- Two of these join a jointer's tilting fence to its hinges, one at each side. Heights are from the table, depths from the fence's rear seat.
- The fence has a seat for each, 16 mm wide, with M6 threads 11.5 mm deep at heights 66 and 82 mm.
- Lower hinge, at height 52 mm and depth 10 mm: a hinge support turns on an M8 screw with a conical point. The screw comes through from the outside, and is run in until the play is gone.
- Upper hinge, at height 96 mm and depth 10 mm: a 10 mm thick bracket turns on an 8 mm pin that stands out on the inner side.
- 80 N at the fence's top, 125 mm up, puts about 65 N on each upper pin.
- 3,000 a year.

All four holes fit in a plain block, 16 x 20 x 60 mm, sawn from S235 flat bar. It is symmetrical from side to side and its cross holes run right through, so one part serves both ends of the hinge and needs one drilling jig.

The lower hole is tapped M8 through the full 16 mm, which gives the pointed screw a long thread to be adjusted and locked in. The upper one is reamed to 7.98 mm, so the 8 mm pin presses in and stays put.

Two 6.6 mm holes take M6 screws from behind. With 20 mm of block, a 30 mm screw reaches 10 mm into the fence. These holes lie between the hinges, with 6.7 mm of metal to the hole on either side. The loads are small, so spacing and edge distance set the size rather than strength. The block is blackened.

The model, in CadQuery:

```python
"""Fence lug."""

import cadquery as cq

PRESS = 0.02  # holes for dowel pins are reamed this much under
LUG_W = 16
LUG_T = 20
LUG_SEAT = 18
PIN_V = 28
PIN_H = (52, 96)
PIN_D = 8
LUG_SCREW_H = (66, 82)

LUG_H = (PIN_H[0] - 8, PIN_H[1] + 8)

lug = (
    cq.Workplane("XY", origin=(0, 0, LUG_H[0]))
    .box(LUG_W, LUG_T, LUG_H[1] - LUG_H[0], centered=(True, False, False))
    # M8 thread below, reamed pin hole above
    .copyWorkplane(cq.Workplane("YZ", origin=(LUG_W / 2, 0, 0)))
    .pushPoints([(PIN_V - LUG_SEAT, PIN_H[0])])
    .hole(8)
    .copyWorkplane(cq.Workplane("YZ", origin=(LUG_W / 2, 0, 0)))
    .pushPoints([(PIN_V - LUG_SEAT, PIN_H[1])])
    .hole(PIN_D - PRESS)
    # screw holes
    .copyWorkplane(cq.Workplane("XZ"))
    .pushPoints([(0, h) for h in LUG_SCREW_H])
    .hole(6.6)
)

result = lug
```
